- Closes the terminal box on top of a motor, against splashing water and against fingers on live studs.
- Datum: the box's top face, 88 x 88 mm, with an opening of 76 x 80 that has clipped corners.
- Four M4 threads at 38.5 each way from the centre; screws with 9 mm washers.
- A nitrile gasket lies between, 1 thick, to be squeezed to 0.8.
- Live studs end 2.5 below the datum; wires and lugs need about 10 mm of air above them.
- Screw heads included, it may stand 27 above the datum.
- Electricians open it on site, and may drop it.
- 30,000 a year, as cheap as possible.

Die casting in A380 gives this lid its final shape in one shot, and a fall should not break it. The four screw holes are cast too, 5 mm wide at the mouth and tapered, so no drilling is needed.

The rim covers the box's full 88 mm square and is 5 thick. It has to press the gasket evenly over the 77 mm between screws. The squeeze itself depends on how far the screws are tightened, as no metal stop limits it.

A flat lid would leave too little air over the studs. The middle is therefore raised by 4.3 mm and hollowed out to a 2.4 mm roof, which puts 10.2 mm above the stud ends. The raised part is an octagon: its clipped corners leave flat seats for the washers, which stay 1.5 mm clear of the slope. Its sides slope, so that water runs off and the casting leaves the die.

The part in FreeCAD (millimetres):

```python
"""Lid. z = 0 is its underside, which lies on the squeezed gasket, 0.8 above the box's top face."""

import math
import FreeCAD as App
import Part
from FreeCAD import Vector

DRAFT = 1.5  # die castings, outside
CORE_DRAFT = 3  # die castings, in pockets
M4_CLEAR = 4.5
BOX = 88
BOX_WALL = 3
BOX_NARROW = 82
LID_SCREW_AT, LID_RIM_T, CROWN_H, CROWN, CROWN_SIDE, CROWN_DRAFT, LID_WALL = 38.5, 5, 4.3, 86, 51, 33, 2.4


def slope(length, angle):
    return length * math.tan(math.radians(angle))


def pin(d, deep, lean=CORE_DRAFT):
    """A tapered core pin or boss along +z."""
    return Part.makeCone(d / 2, d / 2 - slope(deep, lean), deep)


def octagon(long, wide, side_x, side_y):
    """Corners of a rectangle that is clipped down to straight sides of side_x and side_y."""
    half = [(long / 2, -side_y / 2), (long / 2, side_y / 2), (side_x / 2, wide / 2), (-side_x / 2, wide / 2)]
    return half + [(-x, -y) for x, y in half]


def square(half):
    return [(x, y) for x in (-half, half) for y in (-half, half)]


def outline(corners, radius, z, inset=0):
    """Wire round counterclockwise convex corners, rounded by radius, then moved in by inset."""
    points = [Vector(x, y, z) for x, y in corners]
    normals = []
    for i, p in enumerate(points):
        along = points(i + 1) if callable(points) else points[(i + 1) % len(points)] - p
        normals.append(Vector(along.y, -along.x, 0).normalize())
    arcs = []
    for i, p in enumerate(points):
        n1, n2 = normals[i - 1], normals[i]
        centre = p - (n1 + n2) * (radius / (1 + n1.dot(n2)))
        r = radius - inset
        middle = (n1 + n2).normalize()
        arcs.append((centre + n1 * r, centre + middle * r, centre + n2 * r))
    edges = []
    for i, arc in enumerate(arcs):
        edges.append(Part.Arc(*arc).toShape())
        edges.append(Part.LineSegment(arc[2], arcs[(i + 1) % len(arcs)][0]).toShape())
    return Part.Wire(edges)


def tapered(corners, radius, height, angle, z=0):
    """A rounded prism along +z whose sides lean in by angle."""
    bottom = outline(corners, radius, z)
    top = outline(corners, radius, z + height, slope(height, angle))
    return Part.makeLoft([bottom, top], True, True)


def edges_at(shape, z):
    return [e for e in shape.Edges if abs(e.CenterOfMass.z - z) < 0.01]


def lid_room():
    mouth = octagon(BOX_NARROW - 2 * BOX_WALL + 1, BOX - 2 * BOX_WALL - 2, CROWN_SIDE - 2, CROWN_SIDE - 3)
    height = LID_RIM_T + CROWN_H - LID_WALL
    room = tapered(mouth, 10, height, 10)
    return room.makeFillet(1.5, edges_at(room, height))


h = BOX / 2
lid = tapered([(h, -h), (h, h), (-h, h), (-h, -h)], 1.5, LID_RIM_T, DRAFT)
lid = lid.makeChamfer(0.4, edges_at(lid, LID_RIM_T))
crown = tapered(octagon(CROWN, CROWN, CROWN_SIDE, CROWN_SIDE), 12, CROWN_H, CROWN_DRAFT, LID_RIM_T)
lid = lid.fuse(crown).removeSplitter()
lid = lid.cut(lid_room())
for x, y in square(LID_SCREW_AT):
    lid = lid.cut(pin(M4_CLEAR + 0.5, LID_RIM_T).translated(Vector(x, y, 0)))

result = lid
Part.show(result)
```
